- Body of a polishing head: holds an upright rotating shaft with its slip ring, and hangs on a hollow side journal.
- Datum: shaft axis x = y = 0, underside z = 0.
- Bearings 12 × 24 × 6 at z = 0 to 6 and 46 to 52.
- Slip ring: 33 across, z 16 to 42, fitted and wired from the front. A stay at x −10 to 4, y −29 to −21, z 10 to 46 keeps its stator from turning.
- Journal: meets the left face at x = −30, y = −7, z = 24.5; 15 mm spigot, four M3 on a 23 circle, 11 mm bore for leads.
- Motor plate: at z = 75, with a 27 mm spigot and motor screws on a 31 square, heads below; held by two M3 at (7.5, −27.5) and (−26, 5).
- Coupling: 19 across from z = 57.5; set screw at z = 61.5, reached from the rear.
- Stop bar: rear face y = 24, M3 at x = −17 and 15, z = 18.
- Home switch: M5 × 0.5 at (−15, −15), looking down.
- A 6 mm cable climbs the rear left corner.
- Load: 6 N sideways and 20 N up, 96 below z = 0.
- 300 a year.

The side load gives about 6 × 99/46 = 13 N on the upper bearing and 19 N on the lower. Strength is no issue; alignment and access are. One block of 6061, milled and anodised, carries both bearing seats.

The body is 54 × 56 × 75 mm. The slip ring must go in sideways, so a room 39.5 mm wide and 36 mm high opens to the front, where a 3 mm recess takes a closing plate. The room leaves 8 mm of floor and a 2 mm shoulder under the upper bearing. Its left wall is 10.5 mm thick for the journal's screws.

Above the bearings a 27 mm bore gives room for the coupling and centres the motor plate. Shallow pits clear the motor screws' heads.

An M4 hole in the rear reaches the coupling's set screw and can be plugged against dust. The rear left corner is cut away for the cable, with a 6.2 mm radius for a 12 mm cutter.

The model, in CadQuery:

```python
"""Head housing."""

import cadquery as cq

PITCH = {2: 0.4, 2.5: 0.45, 3: 0.5, 4: 0.7, 5: 0.8, 6: 1, 8: 1.25}
LEAD_IN = 0.4
TIGHT = 0.01
LARGE_R = 6.2
B6901 = (12, 24, 6)
MOTOR_HOLES = 31
MOTOR_SCREWS = [(i * MOTOR_HOLES / 2, j * MOTOR_HOLES / 2) for i in (-1, 1) for j in (-1, 1)]
SENSOR_D = 5
DECK = 143
TURN_Y, TURN_Z, JOURNAL_BUSH = 5, 4.5, (15, 17, 10)
GRAIN_AT, HEAD_Z, HEAD_X, HEAD_Y, HEAD_H, HEAD_NOTCH = (131, 12), 123, (-30, 24), (-32, 24), 75, (-23, 10)
HEAD_TURN = (TURN_Y - GRAIN_AT[1], DECK + TURN_Z - HEAD_Z)
COLLAR_PCD = 23
JOURNAL_BORE = 11
COLLAR_SCREWS = [(COLLAR_PCD / 2 * i, COLLAR_PCD / 2 * j) for i, j in ((1, 0), (0, 1), (-1, 0), (0, -1))]
FACE_PLATE_T, FACE_PLATE_H, HEAD_MID = 3, 58, sum(HEAD_X) / 2
FACE_SCREWS = [(HEAD_MID + i * 22.5, z) for i in (-1, 1) for z in (4.3, 53.7)]
TOP_SCREWS = [(7.5, -27.5), (-26, 5)]
ROOM, ROOM_BACK, UPPER_SEAT, TOP_BORE = (-19.5, 20, 8, 44), 18.5, 46, 27
STAY = (14, 8)
STAY_Z = (10, 46)
COUPLING_Z = 57.5
COUPLING_SCREWS = (4, 19)
PLUG_SUNK = 2.5
GRAIN_SENSOR = (-15, -15)
STOP_BAR_Z = (14, 22)
STOP_BAR_SCREWS = (-17, 15)
UP = (0, 0, 1)
DOWN = (0, 0, -1)
RIGHT = (1, 0, 0)
BACK = (0, 1, 0)
FRONT = (0, -1, 0)


def slab(x0, x1, y0, y1, z0, z1):
    """A box by its faces."""
    return cq.Workplane(origin=(x0, y0, z0)).box(x1 - x0, y1 - y0, z1 - z0, centered=False)


def sink(spots, way, wall, point):
    """Round cutters running this way, from their (radius, depth) corners."""
    cutter = (
        cq.Workplane("XZ")
        .polyline([(0, 0), *wall, (0, point)])
        .close()
        .revolve(360, (0, 0, 0), (0, 1, 0))
        .val()
    )
    return cq.Compound.makeCompound([cutter.moved(cq.Plane(origin=at, normal=way).location) for at in spots])


def drill(spots, way, d, depth):
    return sink(spots, way, [(d / 2, 0), (d / 2, depth)], depth)


def seat(spots, way, d, depth):
    """A bored seat with a flat shoulder."""
    return sink(spots, way, [(d / 2 + LEAD_IN, 0), (d / 2, LEAD_IN), (d / 2, depth)], depth)


def tap(spots, way, m, depth, through=False):
    if through:
        return drill(spots, way, m, depth)
    core = (m - PITCH[m]) / 2
    drilled = depth + 3 * PITCH[m]
    wall = [(m / 2, 0), (m / 2, depth), (core, depth), (core, drilled)]
    return sink(spots, way, wall, drilled + 0.3 * 2 * core)


HEAD_FACE = HEAD_Y[0] + FACE_PLATE_T

notch = (  # the motor's cable climbs here
    slab(HEAD_X[0] - 20, HEAD_NOTCH[0], HEAD_NOTCH[1], HEAD_Y[1] + 20, 0, HEAD_H)
    .edges("|Z")
    .fillet(LARGE_R)
)
room = (  # room for the slip ring
    slab(ROOM[0], ROOM[1], HEAD_FACE, ROOM_BACK, ROOM[2], ROOM[3])
    .edges("|Y")
    .fillet(LARGE_R)
)
stay_room = (  # room for its stay
    slab(
        HEAD_MID - STAY[0] / 2 - 3, HEAD_MID + STAY[0] / 2 + 3,
        HEAD_FACE, HEAD_FACE + STAY[1] + 0.5,
        ROOM[2] + 10, STAY_Z[1] + 3,
    )
    .edges("|Y")
    .fillet(LARGE_R)
)

head = (
    slab(*HEAD_X, *HEAD_Y, 0, HEAD_H)
    .cut(notch)
    .cut(slab(*HEAD_X, HEAD_Y[0], HEAD_FACE, 0, FACE_PLATE_H))
    .cut(room)
    .cut(stay_room)
    .cut(seat([(0, 0, 0)], UP, B6901[1] - TIGHT, B6901[2]))
    .cut(seat([(0, 0, HEAD_H)], DOWN, TOP_BORE, HEAD_H - UPPER_SEAT - B6901[2]))
    .cut(seat([(0, 0, UPPER_SEAT + B6901[2])], DOWN, B6901[1] - TIGHT, B6901[2]))
    .cut(drill([(0, 0, HEAD_H)], DOWN, B6901[1] - 3, HEAD_H))
    .cut(drill([(x, y, HEAD_H) for x, y in MOTOR_SCREWS], DOWN, 6.5, 3.5))  # for the motor screws' heads
    .cut(tap([(x, y, HEAD_H) for x, y in TOP_SCREWS], DOWN, 3, 6))
    .cut(drill([(*GRAIN_SENSOR, 0)], UP, SENSOR_D, ROOM[2] + 2))
    .cut(tap([(x, HEAD_FACE, z) for x, z in FACE_SCREWS], BACK, 3, 6))
    .cut(seat([(HEAD_X[0], *HEAD_TURN)], RIGHT, JOURNAL_BUSH[0], 2.5))
    .cut(drill([(HEAD_X[0], *HEAD_TURN)], RIGHT, JOURNAL_BORE, ROOM[0] - HEAD_X[0]))
    .cut(tap([(HEAD_X[0], HEAD_TURN[0] + y, HEAD_TURN[1] + z) for y, z in COLLAR_SCREWS], RIGHT, 3, 6.5))
    .cut(drill([(0, HEAD_Y[1], COUPLING_Z + COUPLING_SCREWS[0])], FRONT, 8, PLUG_SUNK))
    .cut(tap([(0, HEAD_Y[1] - PLUG_SUNK, COUPLING_Z + COUPLING_SCREWS[0])], FRONT, 4, HEAD_Y[1] - PLUG_SUNK - 13, through=True))  # to reach the coupling
    .cut(tap([(x, HEAD_Y[1], sum(STOP_BAR_Z) / 2) for x in STOP_BAR_SCREWS], FRONT, 3, HEAD_Y[1] - ROOM_BACK, through=True))
)

result = head
```
